A robot's gripper has a flat roof, and this part closes one long side below it, to keep blown sand off the air hoses and plugs there. Taking the middle of the roof's top face as zero, the roof is 826 × 608 mm and 12 mm thick, with five M6 threads in its top, 180 mm apart and 288 mm out from the long centre line. End plates stand with their inner faces 413 mm to either side of zero, and near each a corner block offers one M6 thread, 403 mm along and 178 mm down, in a face 308 mm out. The side should be covered at least 175 mm down. Each gripper has two, so 800 are needed a year.

The roof gives threads only in its top face, so the skirt hooks over the edge: a strip of 2 mm aluminium with one bend. The bend also stiffens the upper edge along its 825 mm. 5052-H32 bends without cracking and resists damp, and the light sheet saves payload.

The upper flange is 34 mm wide, with five 6.6 mm holes 22 mm from the outside. The wall hangs to 192 mm below the roof's top. It stands 4 mm off the roof's edge, so the 3 mm inside radius of the bend doesn't ride on that edge and the flange lies flat.

The lower edge would flap, so one screw at each end ties it to the corner blocks, 14 mm above the edge. The skirt is 825 mm long, which leaves half a millimetre to the end plate at each end. The full 826 mm would leave no play there, and a skirt cut slightly long would hold the plates off the roof.

The part in build123d (millimetres):

```python
"""Long skirt, for the side toward -Y. Zero lies 20 mm above the middle of the roof's top face."""

import math
from dataclasses import dataclass, field
from build123d import *

def grid(us, vs):
    return [(u, v) for u in us for v in vs]


def spot(axis, level, at=(0, 0)):
    """The point at a level along an axis ("Y" or "-Y")."""
    return Vector({"X": (level, *at), "Y": (at[0], level, at[1]), "Z": (*at, level)}[axis[-1]])


def sign(way):
    return -1 if way[0] == "-" else 1


def facing(way, level, at=(0, 0), turn=0):
    """A place whose z points that way."""
    return Plane(spot(way, level, at), x_dir=spot(way, 0, (1, 0)), z_dir=spot(way, sign(way))).location * Rot(0, 0, turn)


def outline(*corners):
    """A closed outline as (start, middle of an arc or None, end). A corner's third number rounds it, or chamfers it if negative."""
    bends = []
    for before, here, after in zip(corners[-1:] + corners[:-1], corners, corners[1:] + corners[:1]):
        p, size = Vector(here[:2]), here[2] if len(here) > 2 else 0
        a, b = (Vector(before[:2]) - p).normalized(), (Vector(after[:2]) - p).normalized()
        half = math.radians(a.get_angle(b)) / 2
        back = size / math.tan(half) if size > 0 else -size
        middle = tuple(p + (a + b).normalized() * (size / math.sin(half) - size))[:2] if size > 0 else None
        bends.append((tuple(p + a * back)[:2], middle, tuple(p + b * back)[:2]))
    return linked(bends)


def linked(bends):
    parts = [part for bend, after in zip(bends, bends[1:] + bends[:1]) for part in (bend, (bend[2], None, after[0]))]
    return [part for part in parts if math.dist(part[0], part[2]) > 1e-6]


def sketch(parts, plane):
    with BuildSketch(plane) as drawn:
        with BuildLine():
            for start, middle, end in parts:
                ThreePointArc(start, middle, end) if middle else Line(start, end)
        make_face()
    return drawn.sketch


def square_to(axis, level):
    return {"X": Plane.YZ.offset(level), "Y": Plane.XZ.offset(-level), "Z": Plane.XY.offset(level)}[axis[-1]]


def slab(parts, axis, start, end, draft=0, edge=0, mode=Mode.ADD, on=Location()):
    """Extrudes an outline between two levels, with draft toward the end and a radius round it."""
    way = spot(axis, math.copysign(1, end - start))
    face = sketch(parts, square_to(axis, start)).face()
    with BuildPart() as block:
        extrude(face if face.normal_at().dot(way) > 0 else -face, abs(end - start), taper=draft)
        if edge:
            fillet(block.faces().sort_by(Axis((0, 0, 0), way))[-1].edges(), edge)
    add(on * block.part, mode=mode)


def turned(profile, axis="Z", at=(0, 0), mode=Mode.ADD):
    """Revolves corners (radius, level) about an axis through at."""
    across, along = spot(axis, 0, (0, -1)), spot(axis, 1)
    plane = Plane(spot(axis, 0, at), x_dir=across, z_dir=across.cross(along))
    revolve(sketch(outline(*profile), plane), Axis(plane.origin, along), mode=mode)


def folded(line, thickness, axis, start, end):
    """A strip bent along its middle line, with an inside radius of BEND thicknesses."""
    points, sides = [Vector(p) for p in line], {1: [], -1: []}
    ways = [(b - a).normalized() for a, b in zip(points, points[1:])]
    for p, a, b in zip(points, ways[:1] + ways, ways + ways[-1:]):
        left, turn = Vector(0, 0, 1).cross(a + b) / (1 + a.dot(b)), a.cross(b).Z
        for side, corners in sides.items():
            radius = 0 if abs(turn) < 1e-9 else thickness * (BEND + (turn * side < 0))
            corners.append((*tuple(p + left * side * thickness / 2)[:2], radius))
    slab(outline(*sides[-1], *sides[1][::-1]), axis, start, end)


PITCH = {3: 0.5, 4: 0.7, 5: 0.8, 6: 1, 8: 1.25, 10: 1.5, 12: 1.75, 16: 2, 20: 2.5}
CLEARANCE = {3: 3.4, 4: 4.5, 5: 5.5, 6: 6.6, 8: 9, 10: 11, 12: 13.5, 16: 17.5}  # ISO 273, medium
DRILL_POINT = 0.3  # height of a 118 degree point, in diameters; drills over 25 are flat, but for those that a reamer follows


@dataclass
class Holes:
    """Drilled holes with their mouths at a level; tap and tap_deep if threaded, sink the diameter of a countersink."""
    way: str
    level: float
    points: list
    d: float
    deep: float
    tap: float = 0
    tap_deep: float = 0
    reamed: bool = False
    on: Location = field(default_factory=Location)
    sink: float = 0

    @property
    def places(self):
        return [self.on * facing(self.way, self.level, p) for p in self.points]

    def cutters(self):
        r, above = self.d / 2, 2
        mouth = [(r, -self.tap_deep), (self.tap / 2, -self.tap_deep), (self.tap / 2, above)] if self.tap else [(r, above)]
        if self.sink:
            mouth[-1:] = [(self.tap / 2, (self.tap - self.sink) / 2), (self.sink / 2 + above, above)]
        with BuildPart() as drill:
            turned([(0, -self.deep - DRILL_POINT * self.d * (self.d <= 25 or self.reamed)), (r, -self.deep), *mouth, (0, above)])
        return [place * drill.part for place in self.places]


def tapped(way, level, points, size, grip, pitch=0, on=Location()):
    """Threads for screws that go grip deep: tapped two pitches further, drilled three more."""
    pitch = pitch or PITCH[size]
    return Holes(way, level, points, round(size - pitch, 1), grip + 5 * pitch, size, grip + 2 * pitch, on=on)


@dataclass
class Bolts:
    """A screwed joint: the heads look toward way and bear at head; the thread begins at joint."""
    size: int
    length: int
    way: str
    head: float
    joint: float
    points: list
    on: Location = field(default_factory=Location)
    kind: str = "Screw"

    @property
    def name(self):
        return f"{self.kind} M{self.size}x{self.length}"

    @property
    def clear(self):
        return Holes(self.way, self.head, self.points, CLEARANCE[self.size], abs(self.head - self.joint) + 1)

    @property
    def thread(self):
        return tapped(self.way, self.joint, self.points, self.size, self.length - abs(self.head - self.joint), on=self.on)


def machine(*cuts):
    """Cuts the holes last, after any other features."""
    for drilled in (False, True):
        cutters = [cutter for cut in cuts if isinstance(cut, Holes) == drilled for cutter in cut.cutters()]
        if cutters:
            add(cutters, mode=Mode.SUBTRACT)


BEND = 1.5            # inside radius of bent sheet, in thicknesses
END_PLAY = 0.5        # between the skirt and the end plate at each end
BOX_LONG, BOX_WIDE, BOX_TOP, BOX_BOTTOM, SKIRT = 830, 620, -20, -212, 2
LONG_SKIRT_SCREWS = Bolts(6, 12, "+Z", BOX_TOP + SKIRT, BOX_TOP, grid((-360, -180, 0, 180, 360), (22 - BOX_WIDE / 2, BOX_WIDE / 2 - 22)), kind="Button screw")
STAY = 20
STAY_X = BOX_LONG / 2 - SKIRT - STAY / 2
CORNER_LEVELS = (-182, -198)
CORNER_SCREWS = [Bolts(6, 12, way, sign(way) * BOX_WIDE / 2, sign(way) * (BOX_WIDE / 2 - SKIRT), grid((-STAY_X, STAY_X), CORNER_LEVELS[1:]), kind="Button screw") for way in ("-Y", "+Y")]
LONG_SKIRT_LINE = [(34 - BOX_WIDE / 2, BOX_TOP + SKIRT / 2), ((SKIRT - BOX_WIDE) / 2, BOX_TOP + SKIRT / 2), ((SKIRT - BOX_WIDE) / 2, BOX_BOTTOM)]

with BuildPart() as part:
    folded(LONG_SKIRT_LINE, SKIRT, "X", SKIRT + END_PLAY - BOX_LONG / 2, BOX_LONG / 2 - SKIRT - END_PLAY)
    machine(LONG_SKIRT_SCREWS.clear, CORNER_SCREWS[0].clear)

result = part.part
```
